This door closes the back of a machine cabinet that holds the electrical controls. A fitter takes it off for service.

- Opening: 1,030 mm between the legs. Heights are from the cabinet frame's lower edge.
- Rails behind the door: the lower one from 0 to 40 mm, the upper one from 461.5 to 541.5 mm. Their faces lie 1.5 mm inside the legs' faces.
- M5 threads in the rails at 0 and ±420 mm from the middle, at heights of 20 and 481.5 mm.
- Cooling: a fan on another wall breathes through 4,700 mm² of slots. This door must pass at least as much air, low down, and keep fingers out.
- Splashes and disinfectant outside.
- Behind the door: a 230 V inverter reaches to 16.5 mm inside the rails' faces. Its middle is 290 mm to one side of the door's, and it stands at heights of 90 to 240 mm.
- Quantity: 40 a year.

The rails sit 1.5 mm back, so a flat 1.5 mm sheet of 304 finishes flush with the legs and needs no folds. At 1,028 x 501.5 mm it leaves 1 mm each side and covers the lower 40 mm of the upper rail. With its two hoods it weighs about 6.6 kg, which one person can lift off.

Six 5.5 mm holes match the M5 threads. The screws pull the sheet against both rails, and these keep it flat.

For air I cut twelve slots of 120 x 6 mm, in two groups of six near the bottom. Together they open about 8,500 mm², nearly twice the fan's own slots, so the door doesn't throttle it. A 6 mm slot stops a finger but not a jet of water, so the door is wiped, not hosed. It doesn't stop a splash either, and one group lies right in front of the inverter, so bare slots would let splashes onto 230 V gear 16.5 mm behind them. Each group therefore has a hood of the same sheet, welded on outside along its top and sides and open only at the bottom: 140 mm wide and 25 mm deep inside, from 40 to 150 mm above the frame's lower edge. Its lip stands 26.5 mm out and hangs 28 mm below the lowest slot, so only a drop that comes up from below could still reach a slot: at more than 45 degrees if it flies straight at the door, but at little more than 12 if it flies along the door, under a hood's side to the far end of the lowest slot (28 mm up over 127 mm across). The two hoods leave 7,000 mm² for the air, still more than the fan's slots, and add about 0.6 kg. Outline, holes and slots all come from one laser program; each hood is a folded U with a flat top welded in.

CAD program (build123d, mm):

```python
"""Rear door, from the middle of its inner face. y is up, with the frame's lower edge at y = -250.75; z is outward."""

from build123d import *

SKIN = 1.5
CLEAR = {4: 4.5, 5: 5.5, 6: 6.6, 8: 9, 10: 11, 12: 13.5}
TOP = 680
TOP_W = 1250
OVERHANG = 30
CAB_W = TOP_W - 2 * OVERHANG
FLOOR_GAP = 125
DECK_T = 12
DECK_Z = TOP - SKIN - DECK_T
LEG = 80
RAIL = 40
TOP_RAIL = 80
LONG = CAB_W - 2 * LEG
DOOR_H = DECK_Z - TOP_RAIL + RAIL - FLOOR_GAP
DOOR_PITCH = 420
DOOR_HOLES = [(x, y * (DOOR_H - RAIL) / 2) for x in (-DOOR_PITCH, 0, DOOR_PITCH) for y in (-1, 1)]
VENT_XS = (-300, 300)
HOOD_W = 140  # inside
HOOD_D = 25  # inside
HOOD_H = 110
HOOD_TOP = 150 - DOOR_H / 2
Y = Vector(0, 1, 0)
Z = Vector(0, 0, 1)
CUT = Mode.SUBTRACT


def level(points, z):
    return [(x, y, z) for x, y in points]


def on(point, way=Z, x=None):
    """A place with its own z along way."""
    return Location(Plane(Vector(point), x_dir=x, z_dir=way))


def boss(d, points, way, length, mode=Mode.ADD):
    with Locations(*[on(p, way) for p in points]):
        Cylinder(d / 2, length, align=(Align.CENTER, Align.CENTER, Align.MIN), mode=mode)


def holes(d, points, way, depth):
    """A hole at a thread's major diameter is tapped."""
    boss(d, points, way, depth, CUT)


def slot(length, width, at=(0, 0), angle=0, plane=Plane.XY):
    with BuildSketch(plane) as sketch:
        with Locations(at):
            SlotOverall(length, width, rotation=angle)
    return sketch.sketch


def oblong(w, h, r, at=(0, 0), plane=Plane.XY):
    with BuildSketch(plane) as sketch:
        with Locations(at):
            RectangleRounded(w, h, r)
    return sketch.sketch


def hood_section(x, wall, down=0):
    """Across a hood, this much larger than its inside and this far down from its top, with the sheet's two bends."""
    w, d = HOOD_W + 2 * wall, HOOD_D + wall
    with BuildSketch(Plane.XZ.offset(down - HOOD_TOP)) as sketch:
        with Locations((x, SKIN)):
            RectangleRounded(w, 2 * d, SKIN + wall)
        with Locations((x, SKIN + d / 2)):
            Rectangle(w, d, mode=Mode.INTERSECT)
    return sketch.sketch


width = LONG
round_holes = ()
vents = [(120, (x, -180 + 14 * k)) for x in VENT_XS for k in range(6)]

with BuildPart() as part:
    extrude(oblong(width - 2, DOOR_H, 2), SKIN)
    for x in VENT_XS:  # splash hoods, open only at the bottom
        extrude(hood_section(x, SKIN), HOOD_H, dir=-Y)
        extrude(hood_section(x, 0, SKIN), HOOD_H, dir=-Y, mode=CUT)
    holes(CLEAR[5], level(DOOR_HOLES, 0), Z, SKIN)
    for d, points in round_holes:
        holes(d, level(points, 0), Z, SKIN)
    for length, at in vents:
        extrude(slot(length, 6, at), SKIN, mode=CUT)

result = part.part
```
